The head of a pipette stand turns by hand on a fixed steel journal, 10.0 mm in diameter. We need the bearing between them, one piece for each end of the hub, 40,000 a year.

The ABS hub has a 13.0 mm bore, and its end faces are 20.95 mm apart. It sits between a column top and a knob underside that are 24.3 mm apart. The bearings must take up that space but leave 0.2 to 0.5 mm of end play in all. On the column's top, stay within 18 mm across, because there is a gate mark outside that.

The lower one carries 16 N along the axis. With pipettes on one side only, each also takes 13 N sideways, and a hand leaning on the head makes that about 140 N for a moment. Drag should stay under 110 N·mm. There is no lubrication, and ethanol, soapy water or dilute bleach may get in.

Moulded acetal runs dry on steel and stands water and ethanol. Bleach attacks it in time, which needs a test.

One flanged shape serves both ends. The flange is 1.5 mm thick, so the two add 3 mm to the hub and leave 0.35 mm of end play. At 17 mm across it stays inside the gate mark. With a friction of 0.3, drag is 33 N·mm fully loaded and 57 with pipettes on one side. A 140 N lean gives about 2.3 N/mm² in the bore.

The body is 13.03 mm across and goes 5 mm into the hub. Six fine ribs stand 0.12 mm proud and crush as it is pressed in, so it stays tight even if the bore comes out wide. Pressing also closes the bush's own bore, so I mould that at 10.35 mm to keep running play on the journal. The gate lies on the flange's edge, off both running faces.

CAD program (FreeCAD, mm):

```python
"""Bush. Flanged bearing, its thrust face on z = 0. One is pressed into each end of the hub."""

import FreeCAD as App
import Part
from FreeCAD import Vector

BUSH_D = 13.03
BUSH_BORE = 10.35
BUSH_L = 6.5
FLANGE_D = 17
FLANGE_T = 1.5
CRUSH_RIBS, CRUSH_R, CRUSH = 6, 0.5, 0.12  # fine ribs, which keep a bush tight in the widest moulded bore
UP = Vector(0, 0, 1)


def turned(corners):
    """A section revolved about z."""
    points = [Vector(x, 0, z) for x, z in corners]
    section = Part.Face(Part.makePolygon(points + points[:1]))
    return section.revolve(Vector(0, 0, 0), UP, 360)


bush = turned([
    (BUSH_BORE / 2 + 0.3, 0),
    (FLANGE_D / 2, 0),
    (FLANGE_D / 2, FLANGE_T),
    (BUSH_D / 2, FLANGE_T),
    (BUSH_D / 2, BUSH_L - 0.4),
    (BUSH_D / 2 - 0.4, BUSH_L),
    (BUSH_BORE / 2 + 0.3, BUSH_L),
    (BUSH_BORE / 2, BUSH_L - 0.3),
    (BUSH_BORE / 2, 0.3),
])
bush.rotate(Vector(0, 0, 0), UP, 180 / CRUSH_RIBS)  # the seam lies between two ribs

# drawn on the -x side, so that each rib's seam is buried in the wall
rib = turned([(0, 0), (-CRUSH_R, 0), (-CRUSH_R, BUSH_L - 1), (0, BUSH_L)])
rib.translate(Vector(BUSH_D / 2 + CRUSH - CRUSH_R, 0, 0))
ribs = [rib.rotated(Vector(0, 0, 0), UP, i * 360 / CRUSH_RIBS) for i in range(CRUSH_RIBS)]

result = bush.multiFuse(ribs).removeSplitter()
Part.show(result)
```
